Two of these per machine, four a year, join a clamping fixture to the vertical carriage that lifts it.

Datum: the carriage's front face, y forward, with z = 0 at the middle of the joint. The carriage is 30 mm thick and takes three M8 screws from behind, at z = -100, 0 and 100. The fixture's side plate is 15 mm thick. Its inner face stands 7.5 mm outward of that screw line, and it begins at y = 145.5. It has M8 holes at y = 163.5 and 207.5 and 8 mm dowel holes at y = 185.5, each at z = -100 and 70.

The fixture's floor lies at z = -130, and a sensor box at z = 136. Pressing tips the fixture forward with up to 720 N m on each joint. The lift moves at 200 mm/s, so keep weight down.

The load is a moment in the vertical plane, so height does the work. A flat plate 250 mm high, 225.5 mm long and 15 mm thick fits between floor and sensor box. At the carriage it sees 720 000 / 148 000 mm³, about 5 MPa. That lets me use 6061-T6 for low weight.

It is routed from plate. The rear edge has three blind M8 threads, with 3.5 mm of metal on each side. If the plate pivots on its lower edge, the top screw takes about 2.4 kN, which an M8 carries easily.

The side plate lies flat against the outer face, on four M8 threads that go right through. Two tight 7.98 mm dowel holes fix its position. They are reamed together with the side plate once the fixture is lined up.

The part in build123d (millimetres):

```python
"""Lift web. The origin is the middle of the plate; +y points back to the carriage, whose front face lies at y = 112.75."""

import math
from build123d import *

PITCH = {3: 0.5, 4: 0.7, 5: 0.8, 6: 1, 8: 1.25, 10: 1.5, 12: 1.75}  # ISO 261, coarse
CLEARANCE = {3: 3.4, 4: 4.5, 5: 5.5, 6: 6.6, 8: 9, 10: 11, 12: 13.5}  # ISO 273, medium
COUNTERBORE = {4: 8, 5: 10, 6: 11, 8: 15, 10: 18, 12: 20}  # DIN 974-1
DOWEL_TIGHT = 0.02
DOWEL_D = 8
FACING = {"+x": Rot(0, 90, 0), "-x": Rot(0, -90, 0), "+y": Rot(-90, 0, 0), "-y": Rot(90, 0, 0), "+z": Rot(0, 0, 0), "-z": Rot(180, 0, 0)}
BELOW = (Align.CENTER, Align.CENTER, Align.MAX)
SIDES = (-1, 1)


def about(middle, size):
    return middle - size / 2, middle + size / 2


def run(start, size):
    return start, start + size


def spots(way, level, points):
    """Places on the face at level that looks along way; a point is (y, z), (x, z) or (x, y)."""
    k = "xyz".index(way[1])
    return [Pos(*point[:k], level, *point[k:]) * FACING[way] for point in points]


def grid(way, level, us, vs):
    return spots(way, level, [(u, v) for u in us for v in vs])


class Zone:
    """The room that a piece takes in the station. The piece's own origin is the middle of it."""

    def __init__(self, xs, ys, zs):
        self.xs, self.ys, self.zs = sorted(xs), sorted(ys), sorted(zs)
        (self.x0, self.x1), (self.y0, self.y1), (self.z0, self.z1) = self.xs, self.ys, self.zs
        self.x, self.y, self.z = sum(xs) / 2, sum(ys) / 2, sum(zs) / 2
        self.size = self.dx, self.dy, self.dz = self.x1 - self.x0, self.y1 - self.y0, self.z1 - self.z0
        self.place = Pos(self.x, self.y, self.z)

    def at(self, x=None, y=None, z=None):
        """The place of a copy whose middle lies elsewhere."""
        return Pos(self.x if x is None else x, self.y if y is None else y, self.z if z is None else z)

    def both(self):
        """The places of the copies left and right of the station's middle."""
        return [self.at(x=side * abs(self.x)) for side in SIDES]

    def plane(self, axis):
        """The piece's mid plane across an axis, dimensioned from the station's datum."""
        plane, origin = {"x": (Plane.YZ, (0, -self.y, -self.z)), "y": (Plane.XZ, (-self.x, 0, -self.z)), "z": (Plane.XY, (-self.x, -self.y, 0))}[axis]
        return Plane(origin, x_dir=plane.x_dir, z_dir=plane.z_dir)


class Screws:
    """A set of cap screws. Their seats lie on the tapped face and look toward the heads; sunk is the counterbore's depth."""

    def __init__(self, d, length, seats, through, sunk=0):
        self.d, self.length, self.seats, self.through, self.sunk = d, length, seats, through, sunk
        self.grip = through - sunk
        self.bite = length - self.grip

    def moved(self, *moves):
        return Screws(self.d, self.length, [move * seat for move in moves for seat in self.seats], self.through, self.sunk)


PAD_T = 15
SKIM = 0.5  # ground off each welded seat, so that columns stand square and rails lie flat
SEAT_T, FLANGE_T = PAD_T - SKIM, 20 - SKIM
GUIDE_H = 30
LONG_RAIL = 1000
COLUMN_X, COLUMN_Y, REAR_Y = 380, -60, 320
FOOT = Zone((300, 590), run(-557, 110), (0, 12))
BASE_BEAM = Zone(about(COLUMN_X, 180), (-552, 532), run(FOOT.z1, 80))
BASE_PAD = Zone(about(COLUMN_X, 160), about(COLUMN_Y, 200), run(BASE_BEAM.z1, SEAT_T))
HEAD_BEAM = Zone((210, 470), (-617, 317), (2270, 2450))
HEAD_PAD = Zone(about(COLUMN_X, 150), (-480, 50), run(HEAD_BEAM.z0, -SEAT_T))
COLUMN_FOOT = Zone(about(COLUMN_X, 200), BASE_PAD.ys, run(BASE_PAD.z1, FLANGE_T))
COLUMN_CAP = Zone(about(COLUMN_X, 190), HEAD_PAD.ys, run(HEAD_PAD.z0, -FLANGE_T))
COLUMN = Zone(about(COLUMN_X, 180), about(COLUMN_Y, 100), (COLUMN_FOOT.z1, COLUMN_CAP.z0))
REAR_COLUMN = Zone(about(0, 400), about(REAR_Y, 100), COLUMN.zs)
RAIL_PAD = Zone(about(160, 40), run(REAR_COLUMN.y0, -SEAT_T), run(570, LONG_RAIL))
LIFT_PLATE = Zone(about(0, 390), run(RAIL_PAD.y0 - GUIDE_H, -30), (828, 1325))
FIXTURE_X = 72
FIXTURE_FLOOR = Zone((-102, FIXTURE_X), (-480, 50), (945, 960))
CHEEK = Zone(run(FIXTURE_X, -15), (-390, FIXTURE_FLOOR.y1), (FIXTURE_FLOOR.z1, 1215))
WEB = Zone(run(CHEEK.x0, -15), (-30, LIFT_PLATE.y0), (965, 1215))
WEB_SCREWS = Screws(8, 45, grid("+y", WEB.y1, [WEB.x], (WEB.z - 100, WEB.z, WEB.z + 100)), LIFT_PLATE.dy)
CHEEK_SCREWS = [Screws(8, 30, grid(way, side * WEB.x1, (-12, 32), about(WEB.z - 15, 170)), CHEEK.dx) for side, way in zip(SIDES, ("-x", "+x"))]
CHEEK_DOWELS = [grid(way, side * WEB.x1, [10], about(WEB.z - 15, 170)) for side, way in zip(SIDES, ("-x", "+x"))]


def rod(d, z0, z1, mode=Mode.ADD):
    with Locations((0, 0, (z0 + z1) / 2)):
        Cylinder(d / 2, abs(z1 - z0), mode=mode)


def on(place, seats):
    """Seats of the station, as the piece that stands at place sees them."""
    return Locations(*[place.inverse() * seat for seat in seats])


def bore(place, seats, d, depth=None, lead_in=0):
    """Plain holes into the faces at seats, right through if no depth is given."""
    with on(place, seats):
        if depth:
            Cylinder(d / 2, depth, align=BELOW, mode=Mode.SUBTRACT)
        else:
            Hole(d / 2)
        if lead_in:
            Cone(d / 2, d / 2 + lead_in, lead_in, align=BELOW, mode=Mode.SUBTRACT)


def blind_thread(place, seats, d, depth):
    """Tapped holes; the core hole runs on for three pitches."""
    core, end = round(d - PITCH[d] + 0.01, 1), depth + 3 * PITCH[d]
    with on(place, seats):
        Cylinder(d / 2, depth, align=BELOW, mode=Mode.SUBTRACT)
        Cylinder(core / 2, end, align=BELOW, mode=Mode.SUBTRACT)


def tapped(place, *sets):
    for screws in sets:
        blind_thread(place, screws.seats, screws.d, math.ceil(screws.bite + 1.5 * PITCH[screws.d]))


def tapped_through(place, *sets, depth=None):
    for screws in sets:
        bore(place, screws.seats, screws.d, depth)


def clearance(place, *sets):
    for screws in sets:
        with on(place, screws.seats):
            rod(CLEARANCE[screws.d], 0, screws.through, Mode.SUBTRACT)
            if screws.sunk:
                rod(COUNTERBORE[screws.d], screws.grip, screws.through, Mode.SUBTRACT)


zone = WEB
clear = ()
tap = [WEB_SCREWS]
through = CHEEK_SCREWS[1:]
dowels = CHEEK_DOWELS[1]
tight = DOWEL_TIGHT

with BuildPart() as piece:
    Box(*zone.size)
    clearance(zone.place, *clear)
    tapped(zone.place, *tap)
    tapped_through(zone.place, *through)
    if dowels:
        bore(zone.place, dowels, DOWEL_D - tight)

result = piece.part
```
